- Seals a flat end plate to an aluminium electronics case, to IP65.
- Datum: the middle of the case's end, x across, z up.
- Groove in the plate: 2.6 mm wide, 1.4 mm deep. Its middle line runs at x = ±15.9 up to z = ±55.7, then steps in to x = ±9.2 and closes at z = ±63.9. All corners have a 1.7 mm radius.
- Four M3 screws at (±13, ±59.5) pull the plate down until metal meets metal. Between them the long sides have no screw for 119 mm.
- The plate comes off for service, and the seal must stay with it.
- Water spray, outdoor temperatures.
- 120 a year.

Four small screws and long bare sides call for a seal that closes under little force, so I use closed-cell EPDM sponge.

The plate must land on metal, so the seal has to vanish into the groove. The strip is 2.4 mm wide and 2 mm thick, which is 4.8 mm² of section in a groove of 2.6 × 1.4 = 3.6 mm². Solid rubber keeps its volume and would hold the plate off. Sponge gives way.

At 2 mm it stands 0.6 mm proud, a squeeze of 30%. A sheet 0.25 mm under size still leaves 0.35 mm.

The ring follows the groove's middle line, with 0.1 mm of room on each side. An adhesive back keeps it in the plate during service.

It is cut in one closed piece from flat sheet, so there is no joint to leak. A laser cuts it from the drawing and needs no die for 120 a year.

The model, in build123d:

```python
"""Module gasket, drawn flat: the brief's z is y here, and z = 0 lies on the groove's floor."""

from build123d import *

GASKET_T = 2
GASKET_W = 2.4
SEAL_R = 1.7
MODULE_SEAL = (15.9, 55.7, 9.2, 63.9)


def outline(*corners, mode=Mode.ADD):
    """A polygon; a corner's third number is its radius."""
    face = Face(Wire.make_polygon([c[:2] for c in corners]))
    for x, y, r in (c for c in corners if len(c) == 3):
        face = face.fillet_2d(r, [face.vertices().sort_by_distance((x, y, 0))[0]])
    add(face if face.normal_at().Z > 0 else -face, mode=mode)


def stepped(*quarter, mode=Mode.ADD):
    """An outline that is symmetric both ways, from the corners of its upper right quarter."""
    top = [*quarter, *[(-c[0], *c[1:]) for c in reversed(quarter)]]
    outline(*top, *[(c[0], -c[1], *c[2:]) for c in reversed(top)], mode=mode)


def seal(line, width):
    """A band along a seal's middle line."""
    side, step, neck, top = line
    for out, mode in ((width / 2, Mode.ADD), (-width / 2, Mode.SUBTRACT)):
        stepped((side + out, step + out, SEAL_R + out), (neck + out, step + out, SEAL_R - out), (neck + out, top + out, SEAL_R + out), mode=mode)


line = MODULE_SEAL

with BuildPart() as gasket:
    with BuildSketch():
        seal(line, GASKET_W)
    extrude(amount=GASKET_T)

result = gasket.part
```
